- Closes the underside of a ball-shaped prosthetic elbow. Datum: the ball's centre, x forward, y along the elbow axis, z up the arm.
- The housing above is a 33.5 mm radius ball that ends at z = -4. Its edge has a recess of 32.2 mm radius, 2.1 mm deep.
- Two bosses of 31.4 mm diameter run out along y. Beside them, housing walls come down to the edge as far as x = ±21.
- A fixing column ends at x = -26.9, y = 0, z = -8, with a 2.4 mm hole.
- The lock inside sweeps out to 31 mm from the centre, but below the column it stays in front of x = -22.4.
- A 10 mm fabric band lies round the outside in the middle plane, with up to 75 N of tension, and peels off as the elbow bends.
- Sweat and light rain; must come off for service.
- 1,500 a year.

The band wants a smooth ball outside and the lock wants room inside, so the cap is a shell between radii of 33.5 and 31.3 mm. That leaves 2.2 mm of wall and 0.3 mm over the lock. I mould it in PA6-GF30, which is stiff enough at that thickness to bear the band.

A lip of 32.1 mm radius rises 2 mm into the housing's recess and centres the cap. It exists only at front and back, because the housing's side walls need the space out to x = ±21. Notches of 15.85 mm radius clear the bosses by 0.15 mm.

With the lip locating it, one tapping screw is enough. Its head sits on a 2 mm floor at the bottom of a 6 mm well, behind the stretch that the band covers. The well widens outward for draft. The mould is gated at the back of the rim, away from the band.

The part in FreeCAD (millimetres):

```python
"""Ball cap."""

import math
import FreeCAD as App
import Part
from FreeCAD import Vector

DRAFT = 0.6
TAPER = math.tan(math.radians(DRAFT))
BALL_R = 33.5
SEAM_Z = -4
CAP_ROOM_R = 31.3
CHEEK = [(14.2, 25.8), (21, 22.4)]  # x, y of the inner corners of the housing's side walls, beside the bosses
LIP_R, LIP_H = 32.1, 2
BOSS_R = 15.7
COLUMN_X = -26.9
COLUMN_Z = -8
CAP_SCREW_BORE = 6
CAP_FLOOR = 2
FAR = 120
UP = Vector(0, 0, 1)
DOWN = Vector(0, 0, -1)


def bowl(radius, rim):
    """A ball's lower part up to the seam, with the rim's x, z points above it, from the axis outward."""
    bottom = Vector(0, 0, -radius)
    seam = Vector(math.sqrt(radius ** 2 - SEAM_Z ** 2), 0, SEAM_Z)
    middle = Vector(radius * math.sqrt(0.5), 0, -radius * math.sqrt(0.5))
    points = [bottom] + [Vector(x, 0, z) for x, z in rim] + [seam]
    edges = [Part.LineSegment(a, b).toShape() for a, b in zip(points, points[1:])]
    edges.append(Part.Arc(seam, middle, bottom).toShape())
    return Part.Face(Part.Wire(edges)).revolve(Vector(0, 0, 0), UP, 360)


def column_outline(z, grow):
    """The screw boss's outline at z: round to the inside, straight back into the wall."""
    r = CAP_SCREW_BORE / 2 + 1.2 + grow
    back = COLUMN_X - 8 - grow
    a, b = Vector(COLUMN_X, -r, z), Vector(COLUMN_X, r, z)
    c, d = Vector(back, r, z), Vector(back, -r, z)
    return Part.Wire([
        Part.Arc(a, Vector(COLUMN_X + r, 0, z), b).toShape(),
        Part.LineSegment(b, c).toShape(),
        Part.LineSegment(c, d).toShape(),
        Part.LineSegment(d, a).toShape(),
    ])


def cap_room():
    """The cap's hollow with its screw boss, open upward."""
    seam_x = math.sqrt(CAP_ROOM_R ** 2 - SEAM_Z ** 2)
    room = bowl(CAP_ROOM_R, [(0, 0), (seam_x + 0.1, 0)])
    column = Part.makeLoft([column_outline(COLUMN_Z, 0), column_outline(COLUMN_Z - 22, 22 * TAPER)], True, True)
    return room.cut(column)


cap = bowl(BALL_R, [
    (0, SEAM_Z + LIP_H),
    (LIP_R - 0.3, SEAM_Z + LIP_H),
    (LIP_R, SEAM_Z + LIP_H - 0.5),
    (LIP_R, SEAM_Z),
])
cap = cap.cut(cap_room())

# notches for the bosses
cap = cap.cut(Part.makeCylinder(BOSS_R + 0.15, FAR, Vector(0, -FAR / 2, 0), Vector(0, 1, 0)))
notch_w = 2 * CHEEK[1][0] + 1
cap = cap.cut(Part.makeBox(notch_w, FAR, 5, Vector(-notch_w / 2, -FAR / 2, SEAM_Z)))

cap = cap.cut(Part.makeCylinder(3.2 / 2, CAP_FLOOR, Vector(COLUMN_X, 0, COLUMN_Z), DOWN))
cap = cap.cut(Part.makeCone(CAP_SCREW_BORE / 2, CAP_SCREW_BORE / 2 + 20 * TAPER, 20,
                            Vector(COLUMN_X, 0, COLUMN_Z - CAP_FLOOR), DOWN))

result = cap.removeSplitter()
Part.show(result)
```
